Locker modules are held on their vehicle by pairs of hooks that rise through slots in the base plate. This part shuts the slots off from the parcels above and helps the plate carry the hooks' pull. Positions are from the plate's end edge and its middle.
- The base plate is aluminium, 4.76 mm thick. The slots are 20 mm wide, 46 mm either side of the middle, and run from 76 to 152 mm inward.
- The hooks turn up to 19 mm above the plate and reach to 64 mm from the edge.
- The door frame's back is 42 mm from the edge.
- Runners under the plate, 50 mm wide, are centred 257.5 mm out. They take the load.
- Hard braking pulls the pair of hooks down on the plate or the plate up on them with 2.6 kN.
- Parcels slide over it, so it stays under 30 mm high.

Needed: 120 a year.

A thin lid would keep parcels off the hooks but leave the plate too weak. At a slot the moment is 1.3 kN x 211 mm = 275 N m, and a 110 mm strip of the plate alone would see over 600 MPa. The cover must work as a beam.

I make it an upturned pan, 500 x 110 x 26 mm, in 3.04 mm aluminium 5052. Welded to the plate all round, it forms a closed box. Even with the slot taken out of the plate, that section has about 4,400 mm³ and sees some 62 MPa. The 500 mm length carries its ends out over the runners, where the load goes down.

Inside it is 23 mm high, which leaves 4 mm over the turning hooks. It ends 9 mm short of the door frame. The pan is laser cut and bent on four sides, with its corners welded shut, and is powder coated with the module. Walls that stop at the bends would leave each corner 5.7 mm open, too wide for a sound weld in 3 mm sheet. So the straight part of each wall runs on by 3.5 mm at both ends. That leaves 0.7 mm from edge to edge, as room for the bends' tolerance; weld fills it, and the small hole left at the bends.

The model, in CadQuery:

```python
"""Hook cover. Welded all round, it shuts the hooks' slots off and makes a box beam of the base, from the hooks to the runners. Its origin lies on top of the plate, under the cover's middle, 106 mm from the plate's end edge."""

import cadquery as cq

STRONG = 3.04
POCKET = (500, 110, 26)
BEND_R, CORNER_GAP = 4, 0.5  # inside radius, and what two walls leave open each way where they meet
LOW = (True, True, False)


def folded(w, length, high, t, r):
    """A sheet bent down at both ends of x, and as long as length in y; r is the inside radius."""
    inside = (
        cq.Workplane("XY")
        .box(w - 2 * t, length, high - t, centered=LOW)
        .edges("|Y and >Z")
        .fillet(r)
    )
    return (
        cq.Workplane("XY")
        .box(w, length, high, centered=LOW)
        .edges("|Y and >Z")
        .fillet(r + t)
        .cut(inside)
    )


def pan(w, length, high, t, r):
    """Upside down on z = 0."""
    ends = folded(w, length - 2 * (r + t), high, t, r)
    sides = folded(length, w - 2 * (r + t), high, t, r).rotate((0, 0, 0), (0, 0, 1), 90)
    return ends.union(sides)


def make_hook_cover():
    """The straight part of each wall runs on past the neighbouring bend, so that the corners can be welded shut."""
    w, length, high = POCKET
    short, straight = 2 * (STRONG + CORNER_GAP), high - BEND_R - STRONG
    x, y = (w - STRONG) / 2, (length - STRONG) / 2
    end_walls = (
        cq.Workplane("XY")
        .pushPoints([(-x, 0), (x, 0)])
        .box(STRONG, length - short, straight, centered=LOW)
    )
    side_walls = (
        cq.Workplane("XY")
        .pushPoints([(0, -y), (0, y)])
        .box(w - short, STRONG, straight, centered=LOW)
    )
    return pan(*POCKET, STRONG, BEND_R).union(end_walls).union(side_walls)


result = make_hook_cover()
```
